This part (3,000 a year) passes three planet gears' torque to the machine: 48.5 N m lasting, 145 at peak, with a 3,000 N side load midway along the output shaft. From the rear bearing's seat forward: a 25 mm tapered bearing fills the 15 mm behind it; the planets' middle plane is at 14.6 mm; a 30 mm tapered bearing, 17 mm wide, starts at 30.5 mm; a 28 mm lip seal runs from 51.5 to 58.5 mm; and the plain 22 k6 x 36 mm output end, with an M8 centre thread, starts at 60.5 mm. The planets are 29.5 mm across and 18 mm wide with their washers, on 10 x 28 mm pins 18 mm from the axis, inside ring teeth of 63.1 mm. Ahead of these, from 25.5 to 31.5 mm, the housing's bore is 62 mm. An 8.8 mm sun reaches in from behind to 24.9 mm, and a 17 mm hub nose ends 4.5 mm behind the seat.

A bolted-on cheek would add a joint in the torque's path, so cage and shaft are one 42CrMo4 forging, turned, milled and ground, and hardened under the seal. At the root of the 22 mm end the side load bends with 52 MPa, and the peak torque twists with 69 MPa.

The cage is 61 mm across, 1 mm clear of the ring's teeth and 0.5 mm clear of the 62 mm bore round its front cheek. Three windows, 35 x 18.2 mm, let the planets in from outside with 0.2 mm of end play. Between them stand webs about 10 mm deep that join cheeks of 5.5 and 6.8 mm. The pins are pressed into both cheeks from behind; a 4 mm vent ahead of each lets the air out, and later admits a drift. A 19 mm bore clears the hub nose, and a 12 mm one the sun, with 0.5 mm beyond its end.

The model, in FreeCAD:

```python
"""Carrier."""

import math

import FreeCAD as App
import Part
from FreeCAD import Vector

SEAT = 0.01  # on the k6 shaft end
TIGHT_SEAT = 0.024  # on a journal under a tapered roller bearing
PIN_GRIP = 0.02  # off the reamed hole of an m6 pin
LEAD_IN = 0.5
PITCH = {2.5: 0.45, 3: 0.5, 4: 0.7, 5: 0.8, 6: 1, 8: 1.25}
TAP_DRILL = {3: 2.5, 4: 3.3, 5: 4.2, 6: 5, 8: 6.8}
DRILL_POINT, RUN_OUT, FLAT_RUN_OUT = 140, 2, 1.5  # degrees; pitches drilled past a thread, by a pointed and a flat drill
RELIEF_WIDTH, RELIEF_DEPTH = 1.5, 0.25  # grinding reliefs
PLATE_T = 26
INPUT_LEN = 26
GEAR_LEN = 48
NOSE_PILOT_LEN = 18
COLLAR_D, COLLAR_PROUD, OUTPUT_D, OUTPUT_LEN, OUTPUT_THREAD = 28, 2, 22, 36, 19  # DIN 332 M8
OUTPUT_SEAL = (28, 38, 7)  # DIN 3760
MODULE = 0.6
SUN_TEETH, PLANET_TEETH, PLANETS = 12, 48, 3
REAR_TAPER = (25, 47, 15, 11.5)
FRONT_TAPER = (30, 55, 17, 13)
CAGE_ROOM = 3
SPACER_T = 3.5
SPACER_Z = 15
SUN_RELIEF_D, SUN_RELIEF = 12, 1.7
CARRIER_D, CARRIER_BORE, REAR_CHEEK, WINDOW, WINDOW_W, WINDOW_R = 61, 19, 5.5, 18.2, 35, 4.2
PIN_D = 10
PIN_LEN = 28
PIN_MOUTH_D = 10.5
VENT_D = 4
GEAR_X = PLATE_T + INPUT_LEN
NOSE_Z = GEAR_LEN + NOSE_PILOT_LEN
SPACER_X = PLATE_T + SPACER_Z
CARRIER_X = SPACER_X + SPACER_T + REAR_TAPER[2]
CUP_Z = NOSE_Z - OUTPUT_SEAL[2] - 1 - CAGE_ROOM
CARRIER_LEN = GEAR_X + CUP_Z - FRONT_TAPER[2] - CARRIER_X
COLLAR_Z = GEAR_X + NOSE_Z + COLLAR_PROUD - CARRIER_X
ORBIT = MODULE * (SUN_TEETH + PLANET_TEETH) / 2


def polar(radius, angle):
    return radius * math.cos(math.radians(angle)), radius * math.sin(math.radians(angle))


PLANET_ANGLES = [90 + k * 360 / PLANETS for k in range(PLANETS)]
PLANET_PINS = [polar(ORBIT, angle) for angle in PLANET_ANGLES]
JOURNAL_Z = 0.5 - REAR_TAPER[2]
CARRIER_OUTSIDE = [
    (REAR_TAPER[0] + TIGHT_SEAT, JOURNAL_Z, 0.7), (REAR_TAPER[0] + TIGHT_SEAT, 0), (CARRIER_D, 0, LEAD_IN), (CARRIER_D, CARRIER_LEN, LEAD_IN),
    (FRONT_TAPER[0] + TIGHT_SEAT, CARRIER_LEN), (FRONT_TAPER[0] + TIGHT_SEAT, CARRIER_LEN + FRONT_TAPER[2], LEAD_IN), (COLLAR_D, CARRIER_LEN + FRONT_TAPER[2]), (COLLAR_D, COLLAR_Z, 0.8),
    (OUTPUT_D + SEAT, COLLAR_Z, 0.5), (OUTPUT_D + SEAT, COLLAR_Z + OUTPUT_LEN, 0.8)]
CARRIER_INSIDE = [(CARRIER_BORE, JOURNAL_Z, -LEAD_IN), (CARRIER_BORE, REAR_CHEEK + 1)]
CARRIER_GROOVES = [(REAR_TAPER[0] - 2 * RELIEF_DEPTH, -RELIEF_WIDTH, 0), (FRONT_TAPER[0] - 2 * RELIEF_DEPTH, CARRIER_LEN, CARRIER_LEN + RELIEF_WIDTH)]
PIN_HOLE = [
    (PIN_MOUTH_D, 0), (PIN_MOUTH_D, 0.4), (PIN_D - PIN_GRIP, 0.5), (PIN_D - PIN_GRIP, PIN_LEN + 0.5), (PIN_D - 0.2, PIN_LEN + 0.5), (PIN_D - 0.2, PIN_LEN + 1),
    (VENT_D, PIN_LEN + 1), (VENT_D, CARRIER_LEN)]


def chamfered(profile):
    """The profile's points with its chamfers worked in. At an end, a negative chamfer opens a bore's mouth."""
    points = []
    for k, (d, z, *rest) in enumerate(profile):
        if not rest:
            points.append((d, z))
            continue
        for j in (k - 1, k + 1):
            if 0 <= j < len(profile):
                dd, dz = profile[j][0] - d, profile[j][1] - z
                share = abs(rest[0]) / math.hypot(dd / 2, dz)
                points.append((d + dd * share, z + dz * share))
            else:
                points.append((d - 2 * rest[0], z))
    return points


def turned(profile, closed_at=0):
    """The solid of revolution between a turned profile and the diameter closed_at."""
    points = chamfered(profile)
    points += [(closed_at, z) for d, z in (points[-1], points[0]) if d != closed_at]
    corners = [Vector(d / 2, 0, z) for d, z in points]
    section = Part.Face(Part.makePolygon(corners + corners[:1]))
    return section.revolve(Vector(0, 0, 0), Vector(0, 0, 1), 360)


def groove(diameter, start, end, closed_at):
    return turned([(diameter, start), (diameter, end)], closed_at)


def tapped_hole(d, depth, mouth=None, flat=False):
    """A countersunk blind thread that goes down from z = 0; the drill runs deeper than the tap."""
    mouth, core, drilled = mouth or d + 0.6, TAP_DRILL[d], depth + (FLAT_RUN_OUT if flat else RUN_OUT) * PITCH[d]
    point = 0 if flat else core / 2 / math.tan(math.radians(DRILL_POINT / 2))
    return turned([(0, -drilled - point), (core, -drilled), (core, -depth), (d, -depth), (d, (d - mouth) / 2), (mouth, 0), (mouth, 0.3)])


pin_hole = turned(PIN_HOLE)  # its vent also takes the drift that drives the pin out

carrier = turned(CARRIER_OUTSIDE)
carrier = carrier.cut(turned(CARRIER_INSIDE))
for relief in CARRIER_GROOVES:
    carrier = carrier.cut(groove(*relief, CARRIER_D))

window = Part.makeBox(CARRIER_D, WINDOW_W, WINDOW, Vector(0, -WINDOW_W / 2, REAR_CHEEK))
window = window.makeFillet(WINDOW_R, [e for e in window.Edges if e.BoundBox.XLength > 1])
for angle in PLANET_ANGLES:  # a window for each planet
    carrier = carrier.cut(window.rotated(Vector(0, 0, 0), Vector(0, 0, 1), angle))

for x, y in PLANET_PINS:
    carrier = carrier.cut(pin_hole.translated(Vector(x, y, 0)))

# room before the sun's end
carrier = carrier.cut(Part.makeCylinder(SUN_RELIEF_D / 2, REAR_CHEEK + WINDOW + SUN_RELIEF))
carrier = carrier.cut(tapped_hole(8, OUTPUT_THREAD, 11.5).translated(Vector(0, 0, COLLAR_Z + OUTPUT_LEN)))

result = carrier.removeSplitter()
Part.show(result)
```
